The inner rail of each rubber track on a stretcher robot must be hung from the hull at two stations. This part makes that link. Heights are above ground.

- Above: a lengthwise frame tube, 20 mm wide, from 230 to 270 mm. The part joins the side of it that faces the track, and may reach under it.
- Below: the track rail, bolted to the part through a 2 mm shim by two M10 bolts at height 120, 42 mm either side of centre. The rail's face lies 5 mm nearer the track than that side of the tube.
- A 22 mm round collar on the rail, centred at height 100, locates it. The complete track unit is raised from below, so the collar has to enter that way and find its own seat.
- Loads: 1.0 kN upward, and 550 N at right angles to the rail's face when the robot turns on the spot.
- Mud and stones. 120 pieces a year.

The side force decides the shape. I cut the part from 3 mm S235 by laser, 220 mm wide at the tube and 130 at the foot, with a 116 x 66 window to save weight.

Beside the window two legs remain, each about 40 mm wide. There 550 N acts with a lever of 75 mm: 41 N m. Flat legs would see about 340 MPa and bend. With a 20 mm flange folded along each slanted edge the stress drops to about 65 MPa. The flanges end square to the slanted edges, 1 to 2 mm below the frame tube. A weld must fill that gap; then they push and pull straight on the tube.

For the collar I cut a 23 mm notch, open at the bottom and flared by 3 mm on each side. Its round top stops the collar at height 100. The two 11 mm bolt holes then line up without prying.

CAD program (build123d, mm):

```python
"""Hanger. Its flanges stand under the frame tube, and take the side force of a skid turn.

y is the height above ground, x runs along the tube from the hanger's middle, and z points to the track; the shim lies on z = 0.
"""

from build123d import *

SIDES = EDGES = (-1, 1)
MEDIUM = 3
CLEAR = {3: 3.4, 4: 4.5, 5: 5.5, 6: 6.6, 8: 9, 10: 11, 12: 13}
FRAME_Z = 230
TUBE_H = 40
FLOOR_Z = FRAME_Z + TUBE_H
LOBE_Z = 96
LOBE_HALF = 65
LOBE_BOLT, LOBE_BOLT_Z, LOBE_NOTCH, NOTCH_FLARE = 42, 120, 23, 3
COLLAR_D = 22
HANGER_HALF, HANGER_FLANGE = 110, 20
PIVOT_Z = 100


def holes(points, d):
    with Locations(*points):
        Circle(d / 2, mode=Mode.SUBTRACT)


def folded(plane, points, t, r):
    """The section of a strip t thick whose middle follows the points, bent with inside radius r."""
    path = [Vector(p) for p in points]
    ways = [(b - a).normalized() for a, b in zip(path, path[1:])]
    lefts = [Vector(-w.Y, w.X) * (t / 2) for w in ways]
    shifts = [lefts[0], *((a + b) / (1 + a.dot(b) / a.dot(a)) for a, b in zip(lefts, lefts[1:])), lefts[-1]]
    with BuildSketch(plane) as section:
        with BuildLine():
            Polyline(*[p + n for p, n in zip(path, shifts)], *[p - n for p, n in zip(path[::-1], shifts[::-1])], close=True)
        make_face()
        for p, n, a, b in zip(path[1:], shifts[1:], ways, ways[1:]):
            inward = n if a.cross(b).Z > 0 else -n
            fillet(section.vertices().sort_by_distance(p + inward)[0], r)
            fillet(section.vertices().sort_by_distance(p - inward)[0], r + t)
    return section.sketch


def flange(a, b, height, t, lip=0):
    """Bends a flange down from the edge a to b of a sheet whose top lies on z = 0; the sheet lies left of the edge. A lip turns back under it."""
    a, b = Vector(a), Vector(b)
    way = (b - a).normalized()
    plane = Plane(origin=b, x_dir=(way.Y, -way.X, 0), z_dir=-way)
    end = [(1.5 * t, t / 2 - height), (2 * t - lip, t / 2 - height)] if lip else [(1.5 * t, -height)]
    extrude(folded(plane, [(-t, -t / 2), (1.5 * t, -t / 2), *end], t, t), amount=(b - a).length, dir=-way)


def lobe_holes(y):
    """Two bolt holes for a track rail, and the flared notch in which its pilot collar seats."""
    holes([(y + k * LOBE_BOLT, LOBE_BOLT_Z) for k in SIDES], CLEAR[10])
    r, seat = LOBE_NOTCH / 2, PIVOT_Z + (COLLAR_D - LOBE_NOTCH) / 2
    holes([(y, seat)], LOBE_NOTCH)
    Polygon((y - r, seat), (y - r - NOTCH_FLARE, LOBE_Z), (y + r + NOTCH_FLARE, LOBE_Z), (y + r, seat), align=None, mode=Mode.SUBTRACT)


top, low, high = FLOOR_Z - 10, Vector(LOBE_HALF, LOBE_Z), Vector(HANGER_HALF, FRAME_Z)
start = low + (high - low) * 0.15
with BuildPart() as hanger:
    with BuildSketch() as outline:
        Polygon((-low.X, low.Y), low, high, (high.X, top), (-high.X, top), (-high.X, high.Y), align=None)
        fillet(outline.vertices().group_by(Axis.Y)[0], 12)
        lobe_holes(0)
        with Locations((0, 182)):
            RectangleRounded(116, 66, 20, mode=Mode.SUBTRACT)
    extrude(amount=-MEDIUM)
    flange(start, high, HANGER_FLANGE, MEDIUM)
    flange((-high.X, high.Y), (-start.X, start.Y), HANGER_FLANGE, MEDIUM)

result = hanger.part
```
